- Beds a spray tank on a round cross tube, and keeps rotor vibration and landing knocks from wearing either.
- Tube: 18 mm outside, level.
- Above it, a flat level face belonging to the tank's mounting, 14.7 mm over the tube's axis.
- An upright metal sleeve, 7.5 mm outside, passes through the middle of tube and part, and fixes that distance when its bolt is tight.
- No rattle is allowed with the tank empty or full.
- Hardest landing: 170 N downward here.
- Fuel isn't present, crop chemicals and sunlight are.
- 600 a year.

The gap from tube to face is 5.7 mm and can't change, so the pad must be a little too thick for it. It measures 6.3 mm over the tube, and tightening the bolt squeezes it by 0.6 mm, about a tenth. That preload takes up the rattle and still leaves rubber to give in a landing.

EPDM suits weather and spray. The pad is 22 mm square with rounded corners. Its underside is hollowed to the tube's 9 mm radius, and the two lips reach 3.4 mm down the tube's sides, so the pad can't turn on it. A 7.5 mm hole fits the sleeve and centres the pad.

It is pressed in a mould that parts at the flat top face, and the sides lean 2 degrees so that it comes out.

CAD program (build123d, mm):

```python
"""Tank saddle. z = 0 is its flat top face, 14.7 mm over the tube's axis once the bolt is tight."""

from build123d import *

PLATE_T = 2.28
TUBE_D = 18
CROSS_Z = 213
LEDGE_Z = 240
LUG_T = 10
SADDLE, SADDLE_SQUEEZE = 22, 0.6
SLEEVE_D = 7.5
SADDLE_Z = LEDGE_Z - LUG_T - PLATE_T


def saddle_body():
    with BuildPart() as saddle:
        with BuildSketch():
            RectangleRounded(SADDLE, SADDLE, 3)
        extrude(amount=CROSS_Z + 5 - SADDLE_Z, taper=2)
    return saddle.part


with BuildPart() as saddle:
    add(saddle_body())
    with Locations((0, 0, CROSS_Z - SADDLE_Z - SADDLE_SQUEEZE)):
        Cylinder(TUBE_D / 2, 2 * SADDLE, rotation=(0, 90, 0), mode=Mode.SUBTRACT)
    Hole(SLEEVE_D / 2)

result = saddle.part
```
